- Links a mower's floating cover to one of its four support posts, and lets the cover rise when somebody lifts it.
- Datum: the post's top face, z up along the post.
- Post: a 6.2 mm bore right through, down to z = −51.3; its top is 8.9 mm across.
- Cover: a rubber socket for a ball of 11 mm, centred at z = 19. The socket tilts 9° any way; its mouth narrows to a 4.7 mm radius at a lip that ends 3.2 mm below the ball's centre, and flares below that.
- Motion: slides up 8 mm, then must stop. Its weight brings it back.
- Load: 109 N sideways at the ball, if one post takes the mower's whole push.
- Open to rain and dirt.
- 48,000 a year.

The side load bends the stud most where it enters the post, 19 mm below the ball, or 27 mm when the cover is fully lifted. A 6 mm shank then sees 109 × 27 / 21.2 = 139 MPa, within what 304 steel bears, and it needs no coating outdoors.

Above the post the stud thickens to 7.6 mm. That step rests on the post's top and carries the cover's weight. The neck cannot be much thicker: at 9° of tilt it comes within about 0.3 mm of the socket's mouth.

The shank runs 62.5 mm below the step. A groove of 5 mm diameter near its end takes a snap-on clip, which meets the post's lower end after 8 mm of lift.

At 48,000 a year, turning an 11 mm ball and a 6 mm shank from bar would waste most of the steel. Heading forms shank, neck and ball from wire, and the groove is rolled.

The part in build123d (millimetres):

```python
"""Post stud. The origin is the middle of the ball at the post's lower end, 45 below the post's top face; z runs up along the post."""

import math
from build123d import *

POST_L = 64
POST_BALL_R = 7
POST_TOP = 45
STUD_D = 6
STUD_BALL_R = 5.5
POST_LIFT = 8
STUD_NECK = 7.6


def turned(*profile):
    """A profile of (r, z) revolved about z."""
    return Solid.revolve(Face(Wire.make_polygon([(r, 0, z) for r, z in profile])), 360, Axis.Z)


POST_BORE = 6.2
STUD_CLIP_Z = -math.sqrt(POST_BALL_R ** 2 - (POST_BORE / 2) ** 2) - POST_LIFT - 0.7
STUD_END = STUD_CLIP_Z - 2.5

r, neck = STUD_D / 2, STUD_NECK / 2
with BuildPart() as stud:
    add(turned((0, STUD_END), (r - 0.5, STUD_END), (r, STUD_END + 0.5), (r, STUD_CLIP_Z - 0.05), (2.5, STUD_CLIP_Z - 0.05), (2.5, STUD_CLIP_Z + 0.7), (r, STUD_CLIP_Z + 0.7),
               (r, POST_TOP), (neck, POST_TOP), (neck, POST_L), (0, POST_L)))
    with Locations((0, 0, POST_L)):
        Sphere(STUD_BALL_R)

result = stud.part
```
